Two small vacuum pumps, their two manifolds and the control wiring of an outdoor lifting machine need an enclosure. It hangs on a 6 mm steel wall, 290 mm wide and 410 mm high, between two posts that stand 5 mm proud of it. Positions are from the enclosure's middle, across and up, seen from the front; depths are from its back.

- Pumps centred at (±68, -108), manifolds at (±68, 22). Each has a foot 124 mm wide with M6 screws 54 mm to either side, which go on into threads in the wall. They stand up to 68 mm deep and weigh 3.8 kg together.
- Two more M6 wall screws at (±40, 135) hold the enclosure while it is being fitted.
- A lid fits over the front. Plugs on its inside reach 36 mm in behind the rim. Its M4 screws enter 12 mm behind the rim: two from below at ±90, one in each side at +60.
- A vacuum gauge with a 22 mm neck in the left side, 110 up and 55 deep.
- Cables leave upward through a 60 mm grommet, 75 to the right and 55 deep.

40 a year.

The wall carries the pumps, since their screws pass through into it, so the enclosure can be thin: 1.5 mm DC01 sheet, laser-cut, folded to a tray and powder-coated.

The feet span 260 mm, so I make the tray 280 mm wide, which leaves 5 mm to each post. It is 326 mm high, which leaves room above the manifolds for hoses and wires. The depth of 122 mm holds the 68 mm pumps and the 36 mm of plugs, with 16 mm between them.

The back has ten 6.6 mm holes, eight for the feet and two for hanging. The left side has a 22.5 mm hole for the gauge, and the top a 60 mm hole for the grommet. Thin sheet can't hold an M4 thread, so four 6 mm holes near the rim take rivet nuts.

The folded corners stay open. Mastic closes the upper two against rain; the lower two drain the tray and let the pumps' exhaust out.

The model, in CadQuery:

```python
"""Control box."""

import cadquery as cq

CLEAR = {3: 3.4, 4: 4.5, 5: 5.5, 6: 6.6, 8: 9, 10: 11, 12: 13.5, 16: 17.5}  # clearance holes of metric screws
BOX = (280, 326, 122)
BOX_T = 1.5
BOX_GROMMET, GAUGE_AT = (75, 55, 60), (110, 55)
LID_SCREW_U = 90
LID_SCREW_V = 60
LID_SCREW_W = BOX[2] - 12
RIVET_NUT = (6, 9.5, 8, 0.5)  # M4: shank and its length, head and its thickness; the head fills the gap under the lid
PUMP_AT, BLOCK_AT, FOOT_PITCH = [(-68, -108), (68, -108)], [(-68, 22), (68, 22)], 54
PANEL_HOLE = 22.5


def channel(plane, reach, half_length, t, height):
    """A floor on z = 0 with a flange turned up at either side; inside radius t."""
    flat = reach - 2 * t
    return (
        cq.Workplane(plane)
        .moveTo(-flat, 0)
        .lineTo(flat, 0)
        .tangentArcPoint((reach, 2 * t), relative=False)
        .lineTo(reach, height)
        .lineTo(reach - t, height)
        .lineTo(reach - t, 2 * t)
        .tangentArcPoint((flat, t), relative=False)
        .lineTo(-flat, t)
        .tangentArcPoint((-reach + t, 2 * t), relative=False)
        .lineTo(-reach + t, height)
        .lineTo(-reach, height)
        .lineTo(-reach, 2 * t)
        .tangentArcPoint((-flat, 0), relative=False)
        .close()
        .extrude(half_length, both=True)
    )


def tray(length, width, t, height):
    """Folded sheet: a floor on z = 0 with flanges turned up at its four edges; inside radius t, corners left open."""
    sides = channel("XZ", length / 2, width / 2 - 2 * t, t, height)
    ends = channel("YZ", width / 2, length / 2 - 2 * t, t, height)
    return sides.union(ends)


def box_screws():
    return [(u + s * FOOT_PITCH, v) for u, v in PUMP_AT + BLOCK_AT for s in (-1, 1)]


BOX_HANGERS = [(-40, 135), (40, 135)]


def lid_screw_holes(body, d, w):
    """Two screws go up through the bottom wall and one through each side wall."""
    return (
        body.copyWorkplane(cq.Workplane("XZ"))
        .pushPoints([(-LID_SCREW_U, w), (LID_SCREW_U, w)])
        .circle(d / 2)
        .cutBlind(BOX[1])
        .copyWorkplane(cq.Workplane("YZ"))
        .pushPoints([(LID_SCREW_V, w)])
        .circle(d / 2)
        .cutBlind(BOX[0], both=True)
    )


def make_control_box():
    width, height, depth = BOX
    u, w, d = BOX_GROMMET
    # mastic closes the upper corners; the lower ones drain it and vent the pumps. All four are drawn open
    body = (
        tray(width, height, BOX_T, depth)
        .copyWorkplane(cq.Workplane("XY"))
        .pushPoints(box_screws() + BOX_HANGERS)
        .circle(CLEAR[6] / 2)
        .cutBlind(depth)
        .copyWorkplane(cq.Workplane("YZ"))
        .pushPoints([GAUGE_AT])
        .circle(PANEL_HOLE / 2)
        .cutBlind(-width)
        .copyWorkplane(cq.Workplane("XZ"))
        .pushPoints([(u, w)])
        .circle(d / 2)
        .cutBlind(-height)
    )
    return lid_screw_holes(body, RIVET_NUT[0], LID_SCREW_W)


result = make_control_box()
```
